- In a robot's waist drive, this part clamps the gear cup to the output, leads the wires through the motor and carries the ring magnet that shows the output's angle.
- Datum: inner face of the cup's floor, z = 0, with z toward the motor.
- Cup floor: 3 mm thick, 40 mm across, bore 20 mm, eight holes for M6 on a 30 mm circle. The output flange behind it has the same bore and M6 threads.
- Motor shaft round the tube: bore 21 mm, z = 14.8 to 69.5, at up to 3,200 rpm.
- Magnet: bore 19.55 mm, z = 69.9 to 71.9, bonded.
- Circuit board: outer face at z = 72.8.
- Wires: four of up to 3.8 mm and five of up to 1.6 mm.
- Torque through the clamped joint: 229 N m at peak.
- Needed: 600 a year.

The wires want the widest bore, while the spinning shaft limits the outside. A tube of 19.5 mm with a 17 mm bore leaves 0.75 mm of air to the shaft and a wall of 1.25 mm.

At its foot is a flange 40 mm across and 2 mm thick that spreads the clamp over the cup's floor. To carry 229 N m by friction, each of the eight M6 screws needs 229 / (8 × 0.15 × 0.015) = 12.7 kN. Under the heads that is about 290 MPa, too much for a soft aluminium, so the part is 42CrMo4.

A 19.98 mm spigot reaches 7 mm forward, through the cup and 4 mm into the output flange, and centres all three.

Both mouths are flared so that they don't cut the wires. The tube ends level with the magnet, 0.9 mm below the board's face. It is turned and bored from bar in a collet, then oiled. The oil is taken off with solvent before fitting, since the magnet's bond and the clamp's friction of 0.15 both need clean steel.

The part in FreeCAD (millimetres):

```python
"""Waist output tube. Clamps the flexspline, guides the wires through the rotor and carries the output's magnet. Its mouths are flared, and it ends below the board's face.

The origin is the middle of the drive's output face, so the inner face of the cup's floor lies at z = 18.5 here."""

import math
import FreeCAD as App
import Part
from FreeCAD import Vector

spline = (85, 10, 75, 4)  # circular spline: outside, width, bolt circle, bolt
cup = (21.8, 63.5, 40, 20)  # flexspline: length, pitch diameter, boss, its bore
boss = (8, 30, 6, 16)  # screws of the flexspline, class 12.9: number, circle, thread, length
ring = (13, 62)  # crossed roller bearing: width of the outer ring, diameter of the inner one
motor = (85, 11, 5.5, 63, 51)  # stator: outside, stack, end winding, bore; rotor bore
tube = (19.5, 17)  # outside, bore
back = (66, 19.5)  # the room under the board: across, and from the end of the stack to the board
tie = (12, 45, 6)  # through bolts: number, length, thickness of the web that they screw into

RING_SETBACK = 2
LEAD_IN = 0.4
WINDING_AIR, UNDER_BOARD = 0.4, 1.3
METRIC = {6: (1, 6.6, 10, 11)}
Z = Vector(0, 0, 1)

ring_end = RING_SETBACK + ring[0]
cup_floor = ring_end + 0.5
boss_top = cup_floor + 3
spline_seat = cup_floor + cup[0]
web = spline_seat + spline[1]
web_end = web + tie[2]
stack = web_end + WINDING_AIR + motor[2]
stack_end = stack + motor[1]
rim = stack_end + back[1]


def bolt_circle(number, across, z, start=0):
    turns = [math.radians(start + 360 * k / number) for k in range(number)]
    return [Vector(across / 2 * math.cos(t), across / 2 * math.sin(t), z) for t in turns]


def half_section(*points):
    """The outline (r, z) of a round piece."""
    corners = [Vector(r, 0, z) for r, z in points]
    return Part.Face(Part.makePolygon(corners + corners[:1]))


CLAMP_T = 2
MAGNET_T = 2


def output_tube_profile():
    spigot, outside, bore = cup[3] / 2 - 0.01, tube[0] / 2, tube[1] / 2
    front, end = cup_floor - 4, rim - UNDER_BOARD + MAGNET_T
    return [(bore + 0.2, front), (spigot - LEAD_IN, front), (spigot, front + LEAD_IN), (spigot, boss_top), (cup[2] / 2, boss_top), (cup[2] / 2, boss_top + CLAMP_T),
            (outside, boss_top + CLAMP_T), (outside, end - 0.2), (outside - 0.2, end), (bore + 0.35, end), (bore, end - 0.9), (bore, front + 0.5)]


body = half_section(*output_tube_profile()).revolve(Vector(0, 0, 0), Z, 360)
boss_holes = [Part.makeCylinder(METRIC[boss[2]][1] / 2, CLAMP_T, p, Z)
              for p in bolt_circle(boss[0], boss[1], boss_top, 180 / boss[0])]

result = body.cut(boss_holes)
Part.show(result)
```
